- Joins the upper joints of two legs to the welded frame of a motion platform.
- Datum: midway between the two joints, on the face that the forks touch; x runs through both joints, y toward the platform's middle.
- Forks below, at (±110, 0): each has a 32 spigot, 4 high, and four M12 threads, 108 apart along y and 52 along x. Each pattern is turned 1.7 degrees, its inner end toward the middle.
- Frame above: a pad 400 wide from y = 80 to 220, with eight M16 threads at x = ±55 and ±165, y = 115 and 185, and two 12.5 holes at (±110, 150) for 12 mm dowels that stand in this part.
- The frame must come off and return to the same place.
- Load: up to 53 kN along a leg at its end stop, push or pull, of which 40 kN is vertical.
- 12 a year.

Forks and frame lie side by side in plan, so a flat plate can join them with every screw in reach. It measures 400 × 320 and runs from y = −100 to 220. The fork screws' heads stay about 16 mm clear of the frame's pad.

Thickness follows from a leg that pulls at its end stop. The first row of frame screws holds 115 mm from the joint. Half the plate's width, less two 17.5 holes, leaves 165 mm: 40,400 × 115 / (165 × 25² / 6) = 270 MPa. At 20 mm it would be 422, beyond S355. The rest of the margin goes to the leg's sideways push.

The outline is laser-cut. Two pilots, 32 across and 5 deep, are bored for the spigots, so the screws needn't locate the forks. The other holes are drilled and the dowel holes reamed in a jig, which makes the pads interchangeable. The dowels are pressed into the pad. In 12.5 holes they have 0.5 mm of play, which lets the frame return half a millimetre off its place. So the frame's designer is asked for 12.1 instead, which leaves 0.1. Those holes are left out until the frame is welded, then drilled and reamed in the same jig.

The part in build123d (millimetres):

```python
"""Head pad."""

import math
from build123d import *

BASE_Y = 240  # the motion base's centre, in the machine's coordinates
FOOT_R, FOOT_HALF, FOOT_Z = 1620, 130, 135  # lower joints: from the centre, half a pair's spread, height
HEAD_R, HEAD_HALF, HEAD_Z = 960, 110, 1000  # upper joints, parked
FOOT_ANGLES = (270, 30, 150)
FORK_BACK = 110
FORK_BOLTS = [(x, y) for x in (-54, 54) for y in (-26, 26)]
DOWEL_GRIP = 0.02
PILOT_D = 32
PILOT_H = 4
HEAD_PAD = (400, 320, 25)
HEAD_PAD_IN = 220
FRAME_BOLTS, FRAME_DOWELS = [(x, y) for x in (-165, -55, 55, 165) for y in (-35, 35)], [(-110, 0), (110, 0)]  # M16
RING_FAR = 810
CLEAR = {3: 3.4, 4: 4.5, 5: 5.5, 6: 6.6, 8: 9, 12: 13.5, 16: 17.5, 20: 22}
HIGH = (Align.CENTER, Align.CENTER, Align.MAX)


def sin(a):
    return math.sin(math.radians(a))


def cos(a):
    return math.cos(math.radians(a))


def face_at(z, up=1):
    """A face square to z that looks up or down, with x kept: y runs the other way when it looks down."""
    return Plane((0, 0, z), x_dir=(1, 0, 0), z_dir=(0, 0, up))


def sink(plane, points, d, depth, lead_in=0):
    """Flat-bottomed holes into the face that the plane lies on."""
    with Locations(*[plane.location * Pos(*p) for p in points]):
        Cylinder(d / 2, depth, align=HIGH, mode=Mode.SUBTRACT)
        if lead_in:
            Cone(d / 2, d / 2 + lead_in, lead_in, align=HIGH, mode=Mode.SUBTRACT)


def outline(corners):
    return Face(Wire.make_polygon([(*p, 0) for p in corners]))


def joint_centre(r, angle, aside, z):
    return Vector(r * cos(angle) - aside * sin(angle), BASE_Y + r * sin(angle) + aside * cos(angle), z)


FEET = [joint_centre(FOOT_R, a, s * FOOT_HALF, FOOT_Z) for a in FOOT_ANGLES for s in (-1, 1)]
HEADS = [joint_centre(HEAD_R, a + 60 * s, -s * HEAD_HALF, HEAD_Z) for a in FOOT_ANGLES for s in (-1, 1)]
AXES = [Plane(f, x_dir=(h - f).cross(Vector(0, 0, 1)), z_dir=h - f) for f, h in zip(FEET, HEADS)]  # x level, z up the leg
HEAD_PADS = [Pos(joint_centre(HEAD_R, a - 60, 0, HEAD_Z + FORK_BACK)) * Rot(0, 0, a + 30) for a in FOOT_ANGLES]
TOP_FORKS = [Plane(h, x_dir=p.x_dir, z_dir=(0, 0, -1)).location for p, h in zip(AXES, HEADS)]


def fork_holes(pad, forks, points):
    """Where these points of two forks lie on their pad."""
    return [tuple((pad.inverse() * f * Pos(*p)).position)[:2] for f in forks for p in points]


HEAD_PAD_BOLTS, HEAD_PAD_PILOTS = (fork_holes(HEAD_PADS[0], [TOP_FORKS[0], TOP_FORKS[5]], p) for p in (FORK_BOLTS, [(0, 0)]))


def flipped(points):
    return [(x, -y) for x, y in points]


FRAME_PAD_Y = HEAD_R - RING_FAR


def shifted(points, x=0, y=0):
    return [(p[0] + x, p[1] + y) for p in points]


def oblong(w, h, r=0, at=(0, 0)):
    corners = outline(shifted([(-w / 2, -h / 2), (w / 2, -h / 2), (w / 2, h / 2), (-w / 2, h / 2)], *at))
    return corners.fillet_2d(r, corners.vertices()) if r else corners


w, h, t = HEAD_PAD
with BuildPart() as pad:
    extrude(oblong(w, h, 25, (0, HEAD_PAD_IN - h / 2)), t)
    sink(face_at(t), HEAD_PAD_BOLTS, CLEAR[12], t)
    sink(face_at(t), shifted(FRAME_BOLTS, y=FRAME_PAD_Y), CLEAR[16], t)
    sink(face_at(t), shifted(FRAME_DOWELS, y=FRAME_PAD_Y), 12 - DOWEL_GRIP, t)
    sink(face_at(0, -1), flipped(HEAD_PAD_PILOTS), PILOT_D, PILOT_H + 1, 0.5)

result = pad.part
```
